This axle carries one wheel of a sewer crawler and passes through its shaft seals.

All distances run outward from the inboard face of the inner bearing.
- Bearings with 8 mm bore at 0 to 6 and 13.5 to 19.5 mm, with a loose spacer between.
- Gear hub from -8.2 to 0 mm: 6 mm bore with a flat 2.5 mm from the axis, drawn against the inner bearing by an M3 screw and washer at the axle's end.
- Two rubber seals for a 12 mm shaft, 20.5 to 30.5 mm. The axle is pushed in through them from outside.
- Pulley: seat face at 34.5 mm, 22 mm recess 3 mm deep, four M3 screws on a 16 mm circle reaching 3 mm inward.
- Wheel load up to 250 N at 29.5 mm, square to the axle. In small pipes it leans inward and bends the axle with 4.7 N m at 19.5 mm. Torque up to 2.4 N m.
- Gritty sewage at the outer seal.
- 800 a year.

Grit under a seal lip wears a groove in soft steel, and the shaft stands in sewage. That calls for 420 stainless, which hardens: turned, induction-hardened on the seal track and ground.

The diameters grow outward, 6, 8, 12 and 22 mm, so bearings never pass over the track. A ramp from 10.4 to 12 mm opens the seal lips gently; its foot is the bearing shoulder. The 8 mm journal starts 0.2 mm inside the inner ring, so the end screw clamps the rings and not the step.

A 250 N wheel load acts 13 mm outside the outer bearing's middle: 250 × 13 / 50 = 65 MPa. The 4.7 N m of a small pipe makes 4,700 / 50 = 94 MPa at the shoulder. The 6 mm end, taken as a round with a 3 mm bore, sees about 60 MPa of shear at 2.4 N m, somewhat more at the flat. The flange is 3.5 mm thick, enough for the 3 mm of screw, and its 21.96 mm rim centres the pulley.

CAD program (CadQuery, mm):

```python
"""Stub axle. Its flange centres and carries the pulley. The seals run on a hardened track that no bearing passes over.

z runs outward from the crawler's centre plane; the brief's zero, the inboard face of the inner bearing, lies at z = 27.5.
"""

import math
import cadquery as cq

PITCH = {1.6: 0.35, 2: 0.4, 2.5: 0.45, 3: 0.5, 4: 0.7, 5: 0.8}  # ISO metric coarse
SLIP = 0.04  # comes off the diameter of a spigot
LEAD_IN = 0.5
HUB_FLANGE = 22
HUB_IN = 58.5
HUB_SEAT = 62
HUB_PCD = 16
AXLE_D, AXLE_BEARING, BEARINGS_AT = 8, (8, 19, 6), (27.5, 41)  # 698; the inner one locates, the outer one floats
SHAFT_SEAL = (12, 20, 5)
SEAL_RAMP = 1.6
GEAR_BORE, GEAR_FLAT = 6, 2.5
AXLE_IN, AXLE_SHOULDER, AXLE_TAP = 19.5, 10.4, 7


def bevelled(points):
    """(diameter, z) points of a turned outline; a third number chamfers that corner."""
    out = []
    for k, (d, z, *size) in enumerate(points):
        if not size:
            out.append((d, z))
            continue
        for other in (points[k - 1], points[(k + 1) % len(points)]):
            dr, dz = (other[0] - d) / 2, other[1] - z
            step = size[0] / math.hypot(dr, dz)
            out.append((d + 2 * dr * step, z + dz * step))
    return out


def half_section(points):
    return cq.Workplane("XZ").polyline([(d / 2, z) for d, z in bevelled(points)]).close()


def pilot_depth(size, depth):
    return depth + 1.6 * PITCH[size]


def blind_thread(size, depth):
    thread = cq.Workplane("XY").circle(size / 2).extrude(depth)
    pilot = cq.Workplane("XY").circle((size - PITCH[size]) / 2).extrude(pilot_depth(size, depth))
    return thread.union(pilot)


AXLE_STEP, JOURNAL_END = BEARINGS_AT[0] + 0.2, BEARINGS_AT[1] + AXLE_BEARING[2]
AXLE_OUTLINE = [(0, AXLE_IN), (GEAR_BORE - 0.02, AXLE_IN, 0.3), (GEAR_BORE - 0.02, AXLE_STEP), (AXLE_D, AXLE_STEP, 0.3), (AXLE_D, JOURNAL_END), (AXLE_SHOULDER, JOURNAL_END),
                (SHAFT_SEAL[0], JOURNAL_END + SEAL_RAMP), (SHAFT_SEAL[0], HUB_IN, LEAD_IN), (HUB_FLANGE - SLIP, HUB_IN), (HUB_FLANGE - SLIP, HUB_SEAT, 0.3), (0, HUB_SEAT)]

# flat for the mitre gear
gear_flat = cq.Workplane("XY", origin=(GEAR_FLAT - 0.02, 0, AXLE_IN)).box(
    AXLE_D, AXLE_D, AXLE_STEP - AXLE_IN, centered=(False, True, False)
)
hub_screws = (
    cq.Workplane("XY", origin=(0, 0, HUB_IN))
    .polarArray(HUB_PCD / 2, 0, 360, 4)
    .circle(3 / 2)
    .extrude(HUB_SEAT - HUB_IN)
)

axle = (
    half_section(AXLE_OUTLINE)
    .revolve(360, (0, 0, 0), (0, 1, 0))
    .cut(gear_flat)
    .cut(blind_thread(3, AXLE_TAP).translate((0, 0, AXLE_IN)))
    .cut(hub_screws)
)

result = axle
```
